Every robot we ship carries its type, serial number, mass and supply data on the side of its cast-iron base.

- The wall is flat and painted, with four M3 threads at the corners of a 74 by 34 mm rectangle.
- Screw heads are 5.5 mm across, and the screws are 6 mm long.
- Leave a clear field of at least 60 by 35 mm between the heads for the data.
- The plate should stay readable for the robot's life in a dusty hall where it's wiped down and sometimes brushed by passing people, so no sharp corners.
- It carries no load.
- We need 300 a year, each with its own number.

Nothing loads this plate, so legibility and safe edges decide it. Aluminium 5052 doesn't rust, and anodising gives it a surface that stands wiping.

I cut it by laser from 1 mm sheet. That is stiff enough to lie flat between four screws, and it leaves 5 mm of each 6 mm screw for the thread.

The plate measures 84 by 44 mm, 5 mm beyond the screw centres on every side, so 3.3 mm of metal remains outside each 3.4 mm hole. Between the heads the data field is 74 − 5.5 = 68.5 mm wide over the full height, more than the 60 by 35 mm asked for. Corners are rounded 4 mm, and tumbling takes off the cut edge.

A blank plate would tell nobody anything, and ink on top of a sealed surface would wear off with the wiping. So after tumbling and anodising, the type, mass, supply data and each robot's own serial number are printed in black, in letters at least 3 mm high, into the open pores of the anodised layer, which is then sealed. I have this done by inkjet, which takes each number from a list, where screen printing would need a new screen for every plate.

The model, in CadQuery:

```python
"""Rating plate."""

import cadquery as cq

CLEAR = {3: 3.4, 4: 4.5, 5: 5.5, 6: 6.6, 8: 9, 10: 11, 12: 13.5, 16: 17.5, 20: 22}
RATING = (84, 44, 1)  # anodised, printed in the open pores with the robot's data and number, then sealed

thick = RATING[2]

result = (
    cq.Workplane("XY")
    .box(RATING[0], RATING[1], thick, centered=(True, True, False))
    .edges("|Z")
    .fillet(4)
    .faces(">Z")
    .workplane(origin=(0, 0, thick))
    .rarray(RATING[0] - 10, RATING[1] - 10, 2, 2)
    .hole(CLEAR[3])
)
```
